Last gear in the wheel drive of a robot vacuum: it turns the wheel's axle at 70 rpm with 0.8 N m, and 2 N m in a stall, in both directions. There are two per robot, so 20,000 a year.

The mating pinion is nylon: 14 teeth, module 0.8, 20 degrees, profile shift +0.3, face 7.8 mm, at 26.4 mm centres. The stage must reduce 3.71:1.

The steel axle's seat is 7.9 mm across with two flats 6.2 mm apart, and 7.5 mm long. It ends at a collar 10.5 mm across, against which the gear seats. A ball bearing follows at the seat's other end.

The zinc case is closed and greased. It leaves a 22.3 mm radius round the axle and 0.6 mm beyond the collar-side face. Quiet running matters, as guests sleep next door.

A ratio of 3.71 on 14 teeth asks for 52. With 26.4 mm centres the profile shift must be -0.3, to balance the pinion's +0.3. The tips then reach 21.4 mm, inside the case's 22.3 mm.

In a stall the tooth load is 2 / 0.0208 = 96 N. Over a 7 mm face that is about 43 MPa at the tooth root, and 17 MPa at the rated torque. Acetal bears that if the tooth roots are rounded, and it runs quietly against nylon. Sharp corners would at least double the stress there, and teeth could crack from them. So each root is a single arc of 0.48 mm radius, from flank to flank. The pinion's tips stay 0.2 mm above its bottom, and touch the flanks only from 20.2 mm off the axis, while the arc ends at 19.9 mm. The face leaves 0.5 mm of the seat free, so the gear does not touch the bearing.

I mould it, with a web 2.2 mm thick between recesses, eight ribs and a 1.7 mm rim, so that no thick section sinks and pulls the teeth out of round. The bore is 7.81 mm, a press fit on the round of the seat, and both flats carry the torque.

The gate has its own pad, 6.6 mm off the axis. That is just outside the collar, so its mark cannot tilt the gear.

CAD program (CadQuery, mm):

```python
"""Output gear. z = 0 is the parting between the case's halves; the upper face, at z = 8.1, seats on the axle's collar."""

import math
import cadquery as cq

PRESS = 0.09
STAGES = ((0.8, 52, 14), (0.6, 50, 14), (0.5, 48, 13))  # module, wheel, pinion, from the axle to the motor; all spur
FACES = ((1.1, 8.1), (-4.4, 0.6), (-8.4, -4.9))  # each stage's wheel, from the parting
SHIFT = 0.3
BACKLASH = 0.1
ROOT_RISE = 0.38  # height of the round roots, where they run smoothly into the flanks; their radius is 0.48
OUTPUT_GATE_R = 6.6
GATE_PAD = 2.4
AXLE_D = 8
AXLE_FLAT = 3.1


def polar(r, angle):
    return r * math.cos(math.radians(angle)), r * math.sin(math.radians(angle))


def gear(module, teeth, shift, z0, z1):
    """Involute teeth of 20 degrees with round roots, the first on +x."""
    pitch, pressure = module * teeth / 2, math.radians(20)
    base, root, tip = pitch * math.cos(pressure), pitch - module * (1.25 - shift), pitch + module * (1 + shift)
    involute = lambda a: math.tan(a) - a
    thick = module * (math.pi / 2 + 2 * shift * math.tan(pressure)) - BACKLASH / 2
    half = lambda r: math.degrees(thick / (2 * pitch) + involute(pressure) - involute(math.acos(min(base / r, 1))))
    low = max(base, root + ROOT_RISE)
    middle = (low + tip) / 2
    step = 360 / teeth
    outline = cq.Workplane("XY", origin=(0, 0, z0)).moveTo(*polar(low, -half(low)))
    for k in range(teeth):
        a = 360 * k / teeth
        outline = (
            outline.threePointArc(polar(middle, a - half(middle)), polar(tip, a - half(tip)))
            .lineTo(*polar(tip, a + half(tip)))
            .threePointArc(polar(middle, a + half(middle)), polar(low, a + half(low)))
            .threePointArc(polar(root, a + step / 2), polar(low, a + step - half(low)))
        )
    return outline.close().extrude(z1 - z0)


def gear_wheel(stage, hub, *recessed):
    """A stage's wheel: toothed rim, hub, and a ribbed web between recesses (from z, to z)."""
    (module, teeth, _), (z0, z1) = STAGES[stage], FACES[stage]
    rim = module * (teeth / 2 - 1.25 - SHIFT) - 1.7
    body = gear(module, teeth, -SHIFT, z0, z1)
    recesses = (
        cq.Sketch()
        .circle(rim)
        .circle(hub / 2, mode="s")
        .parray(rim / 2, 0, 360, 8)
        .rect(rim + 1, 1, mode="s")
        .reset()
    )
    for floor, face in recessed:
        bottom, top = sorted((floor, face))
        body = body.cut(cq.Workplane("XY", origin=(0, 0, bottom)).placeSketch(recesses).extrude(top - bottom))
    return body


z0, z1 = FACES[0]
wheel = gear_wheel(0, 12.4, (z0 + 2.4, z0), (z1 - 2.4, z1))

gate_pad = cq.Workplane("XY", origin=(-OUTPUT_GATE_R, 0, z1 - 2.4)).circle(GATE_PAD / 2).extrude(2.4)

bore = cq.Sketch().circle((AXLE_D - 0.1 - PRESS) / 2).rect(2 * AXLE_FLAT, 2 * AXLE_D, mode="i")
axle = cq.Workplane("XY", origin=(0, 0, z0)).placeSketch(bore).extrude(z1 - z0)

result = wheel.union(gate_pad).cut(axle)
```
